Inside a double mains outlet, this part must grip the 4.75 mm earth pins of two plugs and join them to an earth wire and to the metal case; 100,000 are needed a year for dry rooms. Taking the outlet's fixing screw as the axis and its face as the datum, the pins enter at 28.15 mm on one side and 10.75 mm on the other, in pockets 10.5 mm wide; the M3 screw arrives through a boss that ends 24.5 mm behind the face, and its tip reaches 28.3 mm. The straight 2.4 mm wire, which must stay captive if its solder fails, runs parallel to the row of pins, 35.5 mm behind the face, and can be met 16.5 mm from the axis on the 10.75 mm side, while the live blades, at least 3 mm shorter than the pins, are gripped 7.5 mm behind the face.

Brass C260, 1 mm thick and tinned, conducts, springs and solders, and a progressive die makes the whole contact in one piece.

Each clip is a U with leaves 7 mm wide. Their throat is 3.65 mm, so a pin spreads it by 1.1 mm, and I estimate 11 N a leaf. Over 19 mm that gives 11 × 19 / 1.17 = 179 MPa at the root. Flared tips guide the pin in. The throat lies 6 mm behind the face, 1.5 mm ahead of the blades' grip, which adds to the pin's extra length so that earth makes first.

A 3.2 mm strap joins the clips and widens to an 8 mm pad at the screw. A drawn collar there brings the thread to 1.8 mm. The screw pulls the pad against the boss and bonds it to the case.

At one end the strap turns down into a tail with a closed 2.6 mm eye. The wire is threaded through it before soldering, so it cannot drop out.

The part in OpenSCAD (millimetres):

```openscad
/*
Earth contact. Two pin clips on a strap, whose tapped collar takes the outlet's screw

The screw's axis is the z axis, and z points out of the outlet's face, which lies at z = 4.5.
*/

$fn = 96;

SHEET = 1.2;
SCREW_D = 3;
COLLAR_H = 0.8;  // drawn, and tapped with a forming tap: with the pad's 1 mm, 3.6 turns of thread
FACE_PITCH = 38.9;
FACE_H = SHEET + 3.3;
FACE_XS = [-FACE_PITCH / 2, FACE_PITCH / 2];
BLADE_X = -3.2;
PIN_OFFSET = 11.9;
PIN_X = BLADE_X + PIN_OFFSET;
FLOOR = -21;
EARTH_T = 1;
BRASS_R = 0.8;
PUNCH_R = 0.4;
PIN_CLIP_W = 7;
FLARE_H = 3;
PIN_THROAT_Z = FACE_H - 6;
// a pin of 4.75 spreads the throat of 3.65, with 11 N and 175 MPa
PIN_ROOT = 3.5;
PIN_THROAT = 2.3;
PIN_TIP = 3.7;
STRAP_W = 3.2;
STRAP_Z = FLOOR + EARTH_T / 2;
PAD_D = 8;
EARTH_TAIL_X = -16.5;
EARTH_TAIL_Z = FLOOR - 3;
TAIL_W = 5.6;
BUS_Z = FLOOR - 10;
EYE_D = 2.6;
PIN_LEAF = [[PIN_ROOT, STRAP_Z], [PIN_THROAT, PIN_THROAT_Z], [PIN_TIP, PIN_THROAT_Z + FLARE_H]];
PIN_CLIP_LINE = concat([for (i = [2:-1:0]) [-PIN_LEAF[i][0], PIN_LEAF[i][1]]], PIN_LEAF);
STRAP_LINE = [
    [EARTH_TAIL_X, EARTH_TAIL_Z],
    [EARTH_TAIL_X, STRAP_Z],
    [FACE_XS[1] + PIN_X + PIN_CLIP_W / 2, STRAP_Z]
];
eps = 0.01;

// Heading of a line's run i, and the unit vector to the left of a heading
function heading(line, i) =
    let (run = line[i + 1] - line[i]) atan2(run[1], run[0]);
function left(a) = [-sin(a), cos(a)];

// Points along a centre line, at the distance s to its left; bends have the radius mid on the line
function side_points(line, s, mid, steps = 24) =
    let (last = len(line) - 1) [
        line[0] + s * left(heading(line, 0)),
        for (i = [1:last - 1])
            let (
                a = heading(line, i - 1),
                bend = heading(line, i) - a,
                turn = sign(bend),
                setback = mid * tan(abs(bend) / 2),
                centre = line[i] - setback * [cos(a), sin(a)] + turn * mid * left(a)
            )
            for (k = [0:steps])
                centre - turn * (mid - turn * s) * left(a + bend * k / steps),
        line[last] + s * left(heading(line, last - 1))
    ];

// Section of bent sheet of thickness t about a centre line, with inside radius r.
module bent(line, t, r) {
    there = side_points(line, -t / 2, r + t / 2);
    back = side_points(line, t / 2, r + t / 2);
    polygon(concat(there, [for (i = [len(back) - 1:-1:0]) back[i]]));
}

// Stands a drawing of y and z upright, and extrudes it to both sides along x
module extrude_yz(w) {
    rotate([90, 0, 90]) linear_extrude(w, center = true) children();
}

// Cuts a stamped corner round: the corner is at the origin, the sheet to its lower left
module corner_cutter(r) {
    linear_extrude(EARTH_T + 2 * eps, center = true)
        translate([-r, -r])
            difference() {
                square(r + eps);
                circle(r);
            }
}

module pin_clip() {
    rotate([90, 0, 90])
        difference() {
            linear_extrude(PIN_CLIP_W, center = true)
                bent(PIN_CLIP_LINE, EARTH_T, BRASS_R);
            // round corners at the tips of both leaves
            for (leaf = [0, 1], end = [0, 1])
                mirror([leaf, 0, 0])
                    mirror([0, 0, end])
                        translate([PIN_TIP, PIN_THROAT_Z + FLARE_H, PIN_CLIP_W / 2])
                            rotate([0, 0, heading(PIN_LEAF, 1)])
                                rotate([90, 0, 0])
                                    corner_cutter(PUNCH_R);
        }
}

// Fillets in the two corners where the strap leaves a clip towards +x
module strap_fillets() {
    for (side = [0, 1])
        mirror([0, side, 0])
            translate([0, STRAP_W / 2, 0])
                linear_extrude(EARTH_T)
                    difference() {
                        translate([-eps, -eps]) square(PUNCH_R + eps);
                        translate([PUNCH_R, PUNCH_R]) circle(PUNCH_R);
                    }
}

// A contact's tail from the height top down, with a closed eye for the bus wire.
module tail(top) {
    translate([EARTH_TAIL_X, 0, 0])
        extrude_yz(EARTH_T)
            difference() {
                // fillets between the tail and the neck that runs into the strap
                offset(r = -PUNCH_R) offset(delta = PUNCH_R) {
                    hull() {
                        translate([0, BUS_Z]) circle(d = TAIL_W);
                        for (side = [-1, 1])
                            translate([side * (TAIL_W / 2 - PUNCH_R), top - PUNCH_R])
                                circle(PUNCH_R);
                    }
                    translate([-STRAP_W / 2, top - 1])
                        square([STRAP_W, 1 + 2 * PUNCH_R]);
                }
                translate([0, BUS_Z]) circle(d = EYE_D);
            }
}

module contact() {
    difference() {
        union() {
            rotate([90, 0, 0])
                linear_extrude(STRAP_W, center = true)
                    bent(STRAP_LINE, EARTH_T, BRASS_R);
            for (x = FACE_XS) {
                translate([x + PIN_X, 0, 0]) pin_clip();
                translate([x + PIN_X - PIN_CLIP_W / 2, 0, FLOOR])
                    mirror([1, 0, 0]) strap_fillets();
            }
            // the strap ends flush with the second clip, and only passes through the first
            translate([FACE_XS[0] + PIN_X + PIN_CLIP_W / 2, 0, FLOOR]) strap_fillets();
            tail(EARTH_TAIL_Z);

            translate([0, 0, FLOOR]) cylinder(h = EARTH_T, d = PAD_D);
            translate([0, 0, FLOOR - COLLAR_H])
                cylinder(h = COLLAR_H + EARTH_T / 2, d = SCREW_D + EARTH_T);
        }
        translate([0, 0, FLOOR - EARTH_T])
            cylinder(h = 2 * EARTH_T + eps, d = SCREW_D);
    }
}

contact();
```
